The left door of a battery test cabinet needs a cover that holds the data sockets, with their leads leaving downward. Datum: front of the door leaf, middle of the cover; x right, y up.

- The leaf is 468 mm wide, with 4.5 mm holes at x ±170, y ±75 and a 380 x 26 mm lead slot at y -45.
- Sockets look down, 36 mm off the leaf: bus 30 x 10 mm at x -164, USB 15 x 8 mm at x -100. Two RJ45, 16 x 14 mm, sit at x 130 and 176, 34.5 mm off.
- Their M3 screws are 44 mm apart on the bus socket, 27 mm on the others.
- An M6 toggle sits at x -14, 30 mm off.
- Neighbouring covers end at y ±85. Their faces slope from 18 mm off the leaf above to 48 mm below; this face lines up.
- Plugs 16 mm thick need 45 mm of free length.
- No fasteners show in front. Hands touch the edges.
- 200 a year, indoors.

Sockets that look down need a level underside, deep enough for an RJ45 standing 34.5 mm off the door. A hollow wedge provides it, 18 mm deep above and 48 mm below. Its slope also leaves room for plugs: one 16 mm thick has at least (34.5 - 8 - 18) x 168 / 30 + 1 = 48.6 mm before it meets the cover underneath.

I cut it by laser from 1.5 mm DC01 and fold it. At 200 a year, a press tool for this pattern of openings would not pay. Each socket opening is 0.6 mm larger than its socket, with 3.4 mm holes for the M3 screws.

Two 14 mm returns lie on the leaf. Their four 4 mm holes take pressed-in studs, so no screw shows in front. Between the returns 140 mm stays open for fitting sockets and leading wires to the slot. Folded end walls close the wedge. Edges within reach are broken by 0.3 mm before powder coating.

The model, in FreeCAD:

```python
"""Link slat."""

import math
import FreeCAD as App
import Part
from FreeCAD import Vector

SIDES = (-1, 1)
CLEAR = {3: 3.4, 4: 4.5, 5: 5.5, 6: 6.6, 8: 9, 10: 11, 12: 13.5, 16: 17.5}
EDGE_BREAK = 0.3  # brushed onto the cut edges that a hand meets, on pieces too large to tumble


def grid(xs, ys):
    return [(x, y) for x in xs for y in ys]


def pair(apart, middle=0):
    return (middle - apart / 2, middle + apart / 2)


SHEET = 1.5
SLAT_W = 468
SLAT_H = 168
SLAT_TOP, SLAT_FOOT = 18, 48
SLAT_RETURN, SLAT_R = 14, 1
SLAT_TILT = math.degrees(math.atan2(SLAT_FOOT - SLAT_TOP, SLAT_H))
STUD_XS, STUD_YS = pair(340), pair(SLAT_H - 18)
PORT_Z = 36  # a plug 16 thick has 57 of length before it meets the slat below
TOGGLE_AT = (-14, -6)
# width, depth, screw pitch, places along the slat, offset from PORT_Z
BUS_PORT = (30, 10, 44, [-164], 0)
NETWORK_PORT = (16, 14, 27, [130, 176], -1.5)  # RJ45
USB_PORT = (15, 8, 27, [-100], 0)
PORTS = (BUS_PORT, NETWORK_PORT, USB_PORT)
YZ = App.Placement(Vector(0, 0, 0), App.Rotation(Vector(1, 1, 1), 120))
FRONT = App.Placement(Vector(0, 0, 0), App.Rotation(Vector(1, 0, 0), 90))
SLAT_FACE = App.Placement(Vector(0, 0, (SLAT_TOP + SLAT_FOOT) / 2), App.Rotation(Vector(1, 0, 0), -SLAT_TILT))


def rounded_face(corners):
    """Face in XY through (point, radius) corners; radius 0 leaves a corner sharp."""
    bends = []
    for i, (p, r) in enumerate(corners):
        if r == 0:
            bends.append((p, p, p))
            continue
        a = (corners[i - 1][0] - p).normalize()
        b = (corners[(i + 1) % len(corners)][0] - p).normalize()
        half = a.getAngle(b) / 2
        start, end = p + a * (r / math.tan(half)), p + b * (r / math.tan(half))
        middle = p + (a + b).normalize() * (r / math.sin(half) - r)
        bends.append((start, middle, end))
    edges = []
    for i, (start, middle, end) in enumerate(bends):
        edges.append(Part.LineSegment(bends[i - 1][2], start).toShape())
        if corners[i][1] > 0:
            edges.append(Part.Arc(start, middle, end).toShape())
    return Part.Face(Part.Wire(edges))


def folded(points, t, place, length, radius):
    """Sheet that lies to the left of a line of corners that turns left, bent at each with the given inside radius."""
    line = [Vector(x, y, 0) for x, y in points]
    normals = [Vector(a.y - b.y, b.x - a.x, 0).normalize() for a, b in zip(line, line[1:])]
    turns = list(zip([normals[0]] + normals, normals + [normals[-1]]))
    other = [p + (m + n) * (t / (1 + m.dot(n))) for p, (m, n) in zip(line, turns)]
    bends = len(line) - 2
    outer = list(zip(line, [0] + [radius + t] * bends + [0]))
    inner = list(zip(other, [0] + [radius] * bends + [0]))
    section = rounded_face(outer + inner[::-1])
    section.translate(Vector(0, 0, -length / 2))
    return section.extrude(Vector(0, 0, length)).transformed(place.toMatrix())


def slat_depth(y, under=0):
    """How far the sloping face, or a plane that far under it, stands off the leaf."""
    tilt = math.radians(SLAT_TILT)
    return (SLAT_TOP + SLAT_FOOT) / 2 - y * math.tan(tilt) - under / math.cos(tilt)


def end_wall(side):
    """An end wall, with its outer edges broken at the foot and both sides."""
    h, x = SLAT_H / 2, side * SLAT_W / 2
    under = SHEET + SLAT_R + 1
    points = [(-h, 0.3), (h, 0.3), (h, slat_depth(h, under)), (-h, slat_depth(-h, under))]
    outline = Part.makePolygon([Vector(x, y, z) for y, z in points + points[:1]])
    wall = Part.Face(outline).extrude(Vector(-side * SHEET, 0, 0))
    cut_edges = []
    for edge in wall.Edges:
        c = edge.CenterOfMass
        if abs(c.x - x) < 0.01 and (abs(c.y) > h - 0.01 or c.z < 0.31):
            cut_edges.append(edge)
    return wall.makeChamfer(EDGE_BREAK, cut_edges)


def slat_shell():
    """A hollow wedge: face, top, underside, two returns that take the studs, and two end walls."""
    h, bend = SLAT_H / 2, SHEET + SLAT_R
    shell = folded(
        [(h - SLAT_RETURN, 0), (h, 0), (h, SLAT_TOP), (-h, SLAT_FOOT), (-h, 0), (SLAT_RETURN - h, 0)],
        SHEET, YZ, SLAT_W - 2 * SHEET - 1, SLAT_R)
    for x in pair(SLAT_W):  # corner reliefs
        relief = Part.makeBox(2 * bend, 2 * SLAT_H, bend + 2, Vector(x - bend, -SLAT_H, -bend - 1))
        shell = shell.cut(relief.transformed(SLAT_FACE.toMatrix()))
    a, lip = SLAT_W / 2, -2 * bend
    panel = folded([(a, lip), (a, 0), (-a, 0), (-a, lip)], SHEET, SLAT_FACE * FRONT, SLAT_H - 4, SLAT_R)
    shell = shell.fuse(panel).removeSplitter()
    shell = shell.multiFuse([end_wall(side) for side in SIDES]).removeSplitter()
    studs = [Part.makeCylinder(4 / 2, SHEET, Vector(x, y, 0)) for x, y in grid(STUD_XS, STUD_YS)]
    return shell.cut(studs)


def under_hole(d, x, z):
    return Part.makeCylinder(d / 2, SHEET, Vector(x, -SLAT_H / 2, z), Vector(0, 1, 0))


def port_cutouts(slat):
    openings, screws = [], []
    for port_w, port_d, pitch, places, out in PORTS:
        w, d, z = port_w + 0.6, port_d + 0.6, PORT_Z + out
        for x in places:
            openings.append(Part.makeBox(w, SHEET, d, Vector(x - w / 2, -SLAT_H / 2, z - d / 2)))
            screws += [under_hole(CLEAR[3], u, z) for u in pair(pitch, x)]
    slat = slat.cut(openings)
    underside = max([f for f in slat.Faces if abs(f.CenterOfMass.y + SLAT_H / 2) < 0.001], key=lambda f: f.Area)
    inner_wires = [w for w in underside.Wires if not w.isSame(underside.OuterWire)]
    slat = slat.makeChamfer(EDGE_BREAK, [edge for wire in inner_wires for edge in wire.Edges])
    return slat.cut(screws)


slat = slat_shell()
slat = port_cutouts(slat)
slat = slat.cut(under_hole(6.2, TOGGLE_AT[0], PORT_Z + TOGGLE_AT[1]))

result = slat
Part.show(result)
```
